- Job: holds a camshaft endways against a thrust needle cage and passes the clamping force of a lock nut on to it. It turns with the shaft at 50 rpm, in oil.
- Datum: the plane where the needles touch the part; plus points to the shaft's end.
- Needle cage: 60 x 85 mm, needles on a 72.5 mm circle.
- Shaft: 34.97 mm from a shoulder at -3 mm to +6.8 mm, then a relief groove; thread M35x1.5 from +12 to +25 mm. The nut is 52 mm across and 9 mm thick, and sets the bearing's preload.
- A radial needle cage, 40 to 48 mm, ends at -3 mm inside a fixed sleeve of 48 mm bore, and must not wander out.
- From +16 mm on, a neighbouring gear comes within 30.7 mm of the shaft's axis.
- Thrust: 5.9 kN, from 600 N m on the indexing plate, whose rollers push on the cam 101 mm from the plate's axis. 400 a year.

The neighbouring gear decides the length. A collar as wide as the needle cage, 85 mm, can't pass beside it, so the wide part has to end before +16 mm. The thread starts at +12 mm, and the nut must press on the collar and not run out of thread. A disc 13 mm thick satisfies both: it clears the gear by 3 mm and leaves 12 mm of thread for a 9 mm nut.

At that thickness the race stays flat. The 5.9 kN act about 10 mm outside the nut's rim and bend the disc by roughly 13 N/mm².

A nose of 45 mm reaches back into the sleeve and keeps the radial cage in place. It stops 0.3 mm short of the shaft's shoulder, so the nut loads the needles and not the shoulder.

Needles roll on the face, hence 100Cr6, turned from bar and hardened through. Bore, race and back are ground so that the nut pulls the race up square.

CAD program (build123d, mm):

```python
"""Thrust collar. The needles touch it at z = 167, which is the brief's datum; z runs toward the shaft's end."""

import math
from build123d import *

BREAK = 0.3
UNDERCUT, UNDERCUT_SIZES = "undercut", (2.5, 0.3, 0.6, 15)  # DIN 509 E0.6x0.3: width, depth, radius, run-out angle
CAM_CAGE, CAM_CAGE_X = (40, 48, 20), 144
THRUST_CAGE = (60, 85, 3, 7.8, 72.5)
COLLAR_X = (167, 180)
COLLAR_HUB_D = 45
NUT = (35, 52, 9)


def half_section(*points):
    """A closed outline of (radius, z) or (radius, z, fillet), to be revolved about z."""
    with BuildSketch(Plane.XZ) as sketch:
        Polygon(*[point[:2] for point in points], align=None)
        for r, z, radius in [point for point in points if len(point) == 3]:
            fillet(sketch.vertices().sort_by_distance((r, z))[0], radius)
    return sketch.sketch


def turned(*corners):
    """The outline of a turned piece from its square corners, anticlockwise: (radius, z, how the corner is finished).
    A size chamfers an outside corner and rounds an inside one, a pair of sizes is a lead-in, and UNDERCUT relieves a ground seat."""
    points = []
    for before, (r, z, how), after in zip(corners[-1:] + corners[:-1], corners, corners[1:] + corners[:1]):
        back, on = (Vector(other[0] - r, other[1] - z).normalized() for other in (before, after))
        across, along = round(back.X + on.X), round(back.Y + on.Y)
        if how == UNDERCUT:
            width, depth, radius, angle = UNDERCUT_SIZES
            floor = r - across * depth
            new = [(r, z + along * width), (floor, z + along * (width - depth / math.tan(math.radians(angle)))), (floor, z, radius)]
        elif not how:
            new = [(r, z)]
        elif back.cross(on).Z > 0:
            new = [(r, z, how)]
        else:
            wide, long = how if isinstance(how, tuple) else (how, how)
            new = [(r, z + along * long), (r + across * wide, z)]
        points += [point for point in (new if abs(back.Y) > abs(back.X) else new[::-1]) if not points or math.dist(point[:2], points[-1][:2]) > 1e-6]
    return points


def thrust_collar_outline():  # race of the thrust cage; its hub keeps the radial cage from wandering out
    (face, back), bore, hub, rim, nose = COLLAR_X, NUT[0] / 2, COLLAR_HUB_D / 2, THRUST_CAGE[1] / 2, CAM_CAGE_X + CAM_CAGE[2] + BREAK
    return turned((bore, nose, 0.5), (hub, nose, BREAK), (hub, face, 1), (rim, face, 0.5), (rim, back, 0.5), (bore, back, 0.5))


with BuildPart() as collar:
    revolve(half_section(*thrust_collar_outline()), Axis.Z)

result = collar.part
```
